A belt motor on a punch press is shifted to tighten its belt, then clamped to a slotted end plate. This part takes the motor's screws on the far side. Datum: the motor's axis and the end plate's face on the belt side.
- End plate: 10 mm thick, slotted so that the motor can move 3.5 mm each way.
- Motor: flange 12 mm thick on the other face, with four holes for M8 on a 145 mm circle. The screws are turned from the motor's side.
- Pulley: flanges 83 mm across, starting 7 mm from the datum face.
- Belt: its edge runs 11.5 mm from that face, across this part. It can wander 2.5 mm nearer before the pulley's flange stops it.
- Belt pull on the motor's shaft: allow 2.1 kN.
- The far side is hard to reach with a spanner.
- 60 a year, indoors.

Four loose nuts would each need holding behind the belt. One plate with four M8 threads can't turn, moves along with the motor, and is tightened entirely from the motor's side.

The belt limits its thickness. It runs 11.5 mm from the end plate, so an 8 mm plate leaves 3.5 mm, and still 1 mm when the belt runs against the pulley's flange. The threads are then one screw diameter long. An M8 x 30 screw fits exactly: 12 mm of flange, 10 of end plate and 8 of thread, so no tip stands out toward the belt.

To hold 2.1 kN by friction alone, each screw must clamp with 2,100/(4·0.15) = 3.5 kN, which is little for an M8.

The pulley's flange begins 7 mm out, inside the plate's thickness. A 100 mm bore clears it by 8.5 mm all round. Outside, the plate is 126 mm square with 10 mm corner radii.

It is laser-cut from S235, tapped and zinc-plated.

The model, in FreeCAD:

```python
"""Motor nut plate. The X motor's screws clamp the end plate between it and the motor, once the belt is taut.

The origin lies on the motor's axis, at the end plate's face on the motor's side. z points toward the belt; the brief's datum face is at z = 10.
"""

import FreeCAD as App
import Part
from FreeCAD import Vector

UP = Vector(0, 0, 1)


def ring_of(count, diameter, z=0, start=0):
    return [
        App.Rotation(UP, start + 360 * k / count).multVec(Vector(diameter / 2, 0, z))
        for k in range(count)
    ]


COARSE = {4: 0.7, 5: 0.8, 6: 1, 8: 1.25, 10: 1.5, 12: 1.75, 16: 2, 24: 3}
END_PLATE = 10
X_MOTOR_SCREWS = (8, 30, ring_of(4, 145, -12, 45))  # servo flange 130
NUT_PLATE = 8


def tap(screws, spare=3):
    """Threaded holes that run some pitches past the screws' tips."""
    d, length, seats = screws
    return [Part.makeCylinder(d / 2, length + spare * COARSE[d], seat, UP) for seat in seats]


plate = Part.makeBox(126, 126, NUT_PLATE, Vector(-63, -63, END_PLATE))
upright = [e for e in plate.Edges if abs(e.Length - NUT_PLATE) < 1e-6]
plate = plate.makeFillet(10, upright)

bore = Part.makeCylinder(100 / 2, END_PLATE + NUT_PLATE)
result = plate.cut([bore] + tap(X_MOTOR_SCREWS)).removeSplitter()
Part.show(result)
```
